The head of a laser cutter drags an exhaust hose. The hose's pipe stands on an upright plate in front of the head; this part joins that plate to the head.

x and y run from the lens axis, y rearward; z = 0 is the upright's lower edge.
- Head: a vertical plate with its front face at y = 37, and M6 threads at x = -78, z = 8 and 40.
- Upright: its rear face is at y = -47 and its left edge at x = -62. It has 5.5 mm holes at x = -57, z = 8 and 40, for M5 x 16 screws that pass 6 mm of plate.
- Above, a fixed screen ends at z = 60. Below, a sensor reaches z = -5; its cable rises at x = -66, y = 8, 4 mm thick.
- Lens parts fill the space from x = -30 to the right. Before them an air tube, 6 mm thick, comes forward from the head at x = -46.5, z = 28; at y = -16 it turns down, and it passes to the left below z = -9.
- Load: 100 N sideways at y = -78, z = 200, reversing, when the head brakes; the pipe stands up to z = 290, and the hose pulls at its top.

Forty a year.

The way from head to upright is narrow: 65 mm high, between a cable at x = -64 and the air tube at -49.5. A straight arm 10 mm thick fits, from x = -62 to -52, with a foot turned outward to reach the M6 threads.

I make it 48 mm high, which spans both screw pairs and leaves 12 mm under the screen and 5 mm over the sensor. The sideways load acts 105 mm from the foot: 100 x 105 / (48 x 10² / 6) = 13 MPa. It also acts 176 mm above the arm's middle and twists it: 100 x 176 / (0.29 x 48 x 10²) = 13 MPa of shear. Together that is √(13² + 3 x 13²) = 26 MPa, low enough for many millions of reversals in 6061-T6. A 9 mm radius fills the inner corner, where arm and foot meet.

The foot has two 6.6 mm holes. In the arm's front end are two blind M5 threads, 12 mm deep, for the 10 mm that the screws reach in. Those lie in the end face, which a folded sheet couldn't offer, so the part is milled from solid and drilled in a jig. It is black anodised.

CAD program (CadQuery, mm):

```python
"""Hose arm. Comes forward under the fixed screen to the upright; z from its underside"""

import cadquery as cq

PITCH = {3: 0.5, 4: 0.7, 5: 0.8, 6: 1, 8: 1.25, 10: 1.5, 12: 1.75, 20: 2.5}  # ISO metric coarse
CLEAR = {3: 3.4, 4: 4.5, 5: 5.5, 6: 6.6, 8: 9, 10: 11, 12: 13.5}  # ISO 273 medium
RAIL_TOP = 30
BEAM_Y = 1625
LENS_Y = 1550
HEAD_PLATE_T = 8
HEAD_BACK = BEAM_Y - RAIL_TOP - LENS_Y
HEAD_FACE = HEAD_BACK - HEAD_PLATE_T
SUCTION_Y = -78
HOSE_D = 50
HOSE_POST_X = (-62, 26)
HOSE_POST_Z = (960, 1230)
HOSE_POST_T = 6
HOSE_POST_Y = SUCTION_Y + HOSE_D / 2
HOSE_ARM_H, HOSE_ARM_T, HOSE_ARM_BOLT_X, HOSE_ARM_BOLT_Z = 48, 10, -78, (968, 1000)


left, front, t = HOSE_POST_X[0], HOSE_POST_Y + HOSE_POST_T, HOSE_ARM_T
toe, heights = HOSE_ARM_BOLT_X - t, [z - HOSE_POST_Z[0] for z in HOSE_ARM_BOLT_Z]

arm = (
    cq.Workplane("XY")
    .polyline([
        (left, front),
        (left + t, front),
        (left + t, HEAD_FACE),
        (toe, HEAD_FACE),
        (toe, HEAD_FACE - t),
        (left, HEAD_FACE - t),
    ])
    .close()
    .extrude(HOSE_ARM_H)
    .edges(cq.selectors.NearestToPointSelector((left, HEAD_FACE - t, HOSE_ARM_H / 2)))
    .fillet(9)
)

bolt_holes = (
    cq.Workplane("XZ", origin=(0, HEAD_FACE, 0))
    .pushPoints([(HOSE_ARM_BOLT_X, z) for z in heights])
    .circle(CLEAR[6] / 2)
    .extrude(t)
)
arm = arm.cut(bolt_holes)

# Blind M5 threads at their major diameter, with the tapping drill running on below
for d, depth in ((5, 12), (5 - PITCH[5], 12 + 2 * PITCH[5])):
    thread = (
        cq.Workplane("XZ", origin=(0, front, 0))
        .pushPoints([(left + t / 2, z) for z in heights])
        .circle(d / 2)
        .extrude(-depth)
    )
    arm = arm.cut(thread)

result = arm
```
